This piece is the outer wall and roof of a mining loader's side-mounted cab. Measure x back from the steering hinge, y left from the machine's centreline and z from the floor. The cab's front plate ends at x 245. Its floor lies from z 680 to 692, and its inner wall stands at y 485. The back wall rises at x 920 to z 1,300, leans back to x 1,305 at z 1,810 and goes on upright. The machine may reach y 1,350 and z 2,500 here. The driver needs a side window near x 1,135, z 2,075, and a marker lamp at x 1,335, z 2,260 needs a way for its lead. Posts and a roof bow stand inside. Falling rock may bring 11.6 kJ onto the roof. We build 150 a year.

Rock strikes the roof and its outer edge, so I want no weld along that edge. Wall and roof are one S355 plate, 10 mm thick, rolled to a 130 mm outside radius. The wall's outer face is at y 1,300 and the roof's top at z 2,430. Inside, the bow and posts back it up. Whether 10 mm stops 11.6 kJ is for a drop test to show.

The flat blank is about 2,760 × 1,185 mm. The laser cuts its outline, a 270 × 400 mm window with 110 mm corners and a 14 mm hole for the lamp's lead before rolling; both openings lie in the flat wall.

The rear edge follows the leaning back wall and overlaps it a little, which leaves a ledge for the weld. The lower edge drops below the floor for the same reason. The roof runs on 185 mm past the inner wall.

CAD program (build123d, mm):

```python
"""Cab shell. Here y runs to the right, so the wall's outer face, 1300 left of the centreline, lies at y = -1300."""

import math
from build123d import *

CAB_X = 225
CAB_FACE_T = 20
CAB_SIDE = -1300
CAB_TOP = 2430
CAB_T = 10
ROOF_R = 130
ROOF_INNER = -300
ROOF_END = 1430
CAB_FORE = CAB_X + CAB_FACE_T
CAB_EDGE = [(930, 660, 20), (985, 1350, 100), (1315, 1805, 100), (1365, 2200, 60), (ROOF_END, 2290)]
SIDE_WINDOW = (1135, 2075, 270, 400, 110)
AFT = (1, 0, 0)
LEFT = (0, -1, 0)
RIGHT = (0, 1, 0)
CUT = Mode.SUBTRACT


def trace(corners, closed=True):
    """Lines and arcs through corners: (x, y), (x, y, fillet radius), or (centre, radius) to pass round that circle counter-clockwise."""
    hubs = [(Vector(*c[0]), c[1]) if isinstance(c[0], tuple) else (Vector(*c[:2]), 0) for c in corners]
    runs, edges = [], []
    for (a, ra), (b, rb) in zip(hubs, hubs[1:] + hubs[:closed]):
        way = (b - a).normalized().rotate(Axis.Z, math.degrees(math.asin((ra - rb) / (b - a).length)))
        right = Vector(way.Y, -way.X)
        runs.append([a + right * ra, b + right * rb, way])
    for k in range(not closed, len(runs)):
        before, after = runs[k - 1], runs[k]
        if len(corners[k]) == 3:
            back = corners[k][2] * math.tan(math.radians(before[2].get_angle(after[2])) / 2)
            before[1], after[0] = before[1] - before[2] * back, after[0] + after[2] * back
    for k, (start, end, way) in enumerate(runs):
        edges.append(Edge.make_line(start, end))
        if (closed or k < len(runs) - 1) and (runs[(k + 1) % len(runs)][0] - end).length > 1e-6:
            edges.append(Edge.make_tangent_arc(end, way, runs[(k + 1) % len(runs)][0]))
    return Wire(edges)


def outline(corners, plane=Plane.XY):
    """The face within those corners."""
    face = Face(trace(corners))
    return plane.from_local_coords(face if face.normal_at().Z > 0 else -face)


def offset_line(line, by):
    """The corners of an open line, moved to its left."""
    points = [Vector(*c[:2]) for c in line]
    lefts = [(b - a).normalized().rotate(Axis.Z, 90) for a, b in zip(points, points[1:])]
    moved = []
    for corner, point, a, b in zip(line, points, lefts[:1] + lefts, lefts + lefts[-1:]):
        spot = point + (a + b) * (by / (1 + a.dot(b)))
        moved.append((spot.X, spot.Y, *(r - by * math.copysign(1, a.cross(b).Z) for r in corner[2:])))
    return moved


def strip(line, width, plane=Plane.XY):
    """The section of a bent plate, or a band, about its middle line."""
    return outline(offset_line(line, -width / 2) + offset_line(line, width / 2)[::-1], plane)


def panel(x0, x1, y0, y1, r=0, plane=Plane.XY):
    """A rectangle between those sizes, with corner radius r."""
    return outline([(x, y, r)[:3 if r else 2] for x, y in ((x0, y0), (x1, y0), (x1, y1), (x0, y1))], plane)


def window(x, y, w, h, r, more=0, plane=Plane.XY):
    """A rounded opening about (x, y), or the pane that laps it by more."""
    return panel(x - w / 2 - more, x + w / 2 + more, y - h / 2 - more, y + h / 2 + more, r + more, plane)


def facing(at, way, x=None):
    return Location(Plane(at, x_dir=x or (RIGHT if way[0] else AFT), z_dir=way))


ROOF_MARKER = facing((1335, CAB_SIDE - CAB_T, 2260), LEFT)

with BuildPart() as part:
    y, z, wall = CAB_SIDE + CAB_T / 2, CAB_TOP - CAB_T / 2, Plane.XZ.offset(-CAB_SIDE)
    extrude(strip([(y, 605), (y, z, ROOF_R - CAB_T / 2), (ROOF_INNER, z)], CAB_T, Plane.YZ.offset(CAB_FORE)), ROOF_END - CAB_FORE)
    extrude(outline([(CAB_FORE, 700), (CAB_FORE, 500), (ROOF_END, 500), *CAB_EDGE[::-1], (620, 608, 900), (320, 620, 40)], wall), 30, both=True, mode=CUT)
    extrude(window(*SIDE_WINDOW, plane=wall), 30, both=True, mode=CUT)
    with Locations(ROOF_MARKER):
        Hole(14 / 2, 30)

result = part.part
```
